- Draws the side joints of a scissor jack together to lift a car. Tension 18.9 kN; 1.5 times that in overload.
- Datum: the face that presses on a thrust bearing, 13 mm thick with a 22 mm race, whose 12.2 mm bore is chamfered 0.8 mm towards this face.
- Behind the bearing, a block with a 12.3 mm bore is centred at 22 mm; the screw turns freely in it.
- The nut is 18 mm long, threaded to suit. Its centre travels from 372 mm to 114.5 mm.
- Two stop rings, 5 mm long, sit on the screw at 31.3 to 36.3 mm and 100.5 to 105.5 mm. All these parts go on from the tip.
- Turned by a 21 mm hexagon wrench, 85 N at 300 mm. Greased friction is 0.12.
- The load must not turn it back.
- 200,000 a year.

The bores allow a 12 mm screw, and friction sets its pitch. A 2.5 mm trapezoidal thread has a lead angle of 4.2°, against a friction angle of 7.1°, so it holds by itself. It takes about 20 N m, or 68 N on the wrench.

The core is 9 mm: 298 MPa in tension, about 390 MPa with torsion, and 580 MPa in overload. That calls for class 8.8, so the screw is 23MnB4, hardened to 25 HRC.

Hexagon, flange and shank are cold headed in one piece, which avoids a weld in the load path. The flange is 26.6 mm wide, to cover the race, with a 0.8 mm fillet beneath it. The hexagon is 20.8 mm across flats and 16 mm long.

The thread is rolled from the tip to the second ring, and the shank turns plain in the block. Two 10.4 mm necks locate the rings. The tip stands 1 mm beyond the nut at its far end.

The part in FreeCAD (millimetres):

```python
"""Lead screw. z = 0 is where its flange bears on the race."""

from math import cos, radians, sin, tan

import FreeCAD as App
import Part
from FreeCAD import Vector

PLAY = 0.3
SPAN = 350
BLOCK_L = 18
THREAD_D, PITCH, FLANK, THREAD_DEPTH, GROOVE_TIP = 12, 2.5, 15, 1.5, 0.9
CORE_D, SHANK_L = THREAD_D - 2 * THREAD_DEPTH, 105.5
HEX_AF = 20.8
HEX_L = 16
HEX_TOP_D = 20
FLANGE_D, FLANGE_L, FLANGE_R = 26.6, 4.5, 1.2
HEAD_FILLET, TIP_L = 0.8, 1  # the tip stands that far beyond the nut
COLLAR_L = 5
NECK_D, END_PLAY = 10.4, 0.3  # the neck is as thick as the blank that the thread is rolled from
BEARING_L = 13
FLANGE_X = BLOCK_L / 2 + BEARING_L  # to the middle of the block
NUT_Z = -FLANGE_X - SPAN
TIP_Z = NUT_Z - BLOCK_L / 2 - TIP_L
COLLAR_Z = (-FLANGE_X - BLOCK_L / 2 - END_PLAY - COLLAR_L, -SHANK_L)  # one pushes the block outward; the other stops the nut at full lift


def both_sides(half):
    """The closed outline of which these points are the +y half, from left to right."""
    points = [(x, -y) for x, y in half] + [(x, y) for x, y in reversed(half) if y]
    return points + points[:1]


def helix_turn(radius, z):
    """One turn of a helix that starts at (radius, 0, z)."""
    curve = Part.BSplineCurve()
    curve.interpolate(
        [Vector(radius * cos(radians(a)), radius * sin(radians(a)), z + PITCH * a / 360) for a in range(0, 361, 15)]
    )
    return curve.toShape()


def thread_groove():
    """The turns of the screw's trapezoidal groove, from its tip."""
    floor, depth = CORE_D / 2, THREAD_DEPTH + PLAY
    outline = both_sides([(floor, GROOVE_TIP / 2), (floor + depth, GROOVE_TIP / 2 + depth * tan(radians(FLANK)))])
    edges = [helix_turn(x, z) for x, z in outline[:-1]]
    turn = [Part.makeRuledSurface(a, b) for a, b in zip(edges, edges[1:] + edges[:1])]
    end = Part.Face(Part.makePolygon([Vector(x, 0, z) for x, z in outline]))

    count = int((-SHANK_L - TIP_Z) / PITCH) + 2
    levels = [Vector(0, 0, TIP_Z + (k - 0.5) * PITCH) for k in range(count + 1)]
    faces = [face.translated(level) for level in levels[:-1] for face in turn]
    faces += [end.translated(levels[0]), end.translated(levels[-1])]
    skin = Part.makeCompound(faces)
    skin.sewShape()
    return Part.Solid(skin.Shells[0])


def line(x1, z1, x2, z2):
    """A straight edge in the XZ plane."""
    return Part.LineSegment(Vector(x1, 0, z1), Vector(x2, 0, z2)).toShape()


def quarter(x, z, radius, middle):
    """A quarter circle around (x, z) in the XZ plane, with its middle at that angle."""
    angles = [radians(middle + a) for a in (-45, 0, 45)]
    return Part.Arc(*[Vector(x + radius * cos(a), 0, z + radius * sin(a)) for a in angles]).toShape()


height, groove = FLANGE_L + HEX_L, thread_groove()
corner = HEX_AF / 2 / cos(radians(30))
hexagon = Part.makePolygon(
    [Vector(corner * cos(radians(60 * (k % 6))), corner * sin(radians(60 * (k % 6))), FLANGE_L) for k in range(7)]
)
head = (
    Part.Face(hexagon)
    .extrude(Vector(0, 0, HEX_L))
    .common(Part.makeCone(HEX_TOP_D / 2 + height, HEX_TOP_D / 2, height))
)

thread_r, flange_r = THREAD_D / 2, FLANGE_D / 2
outline = Part.Wire(
    [
        line(0, TIP_Z, thread_r - TIP_L, TIP_Z),
        line(thread_r - TIP_L, TIP_Z, thread_r, TIP_Z + TIP_L),
        line(thread_r, TIP_Z + TIP_L, thread_r, -HEAD_FILLET),
        quarter(thread_r + HEAD_FILLET, -HEAD_FILLET, HEAD_FILLET, 135),
        line(thread_r + HEAD_FILLET, 0, flange_r - FLANGE_R, 0),
        quarter(flange_r - FLANGE_R, FLANGE_R, FLANGE_R, -45),
        line(flange_r, FLANGE_R, flange_r, FLANGE_L - FLANGE_R),
        quarter(flange_r - FLANGE_R, FLANGE_L - FLANGE_R, FLANGE_R, 45),
        line(flange_r - FLANGE_R, FLANGE_L, 0, FLANGE_L),
        line(0, FLANGE_L, 0, TIP_Z),
    ]
)
shank = Part.Face(outline).revolve(Vector(0, 0, 0), Vector(0, 0, 1), 360)

collars = [Vector(0, 0, z) for z in COLLAR_Z]

result = (
    head.fuse(shank)
    .cut([Part.makeCylinder(THREAD_D, COLLAR_L, base) for base in collars])
    .cut(groove)
    .fuse([Part.makeCylinder(NECK_D / 2, COLLAR_L, base) for base in collars])
)
Part.show(result)
```
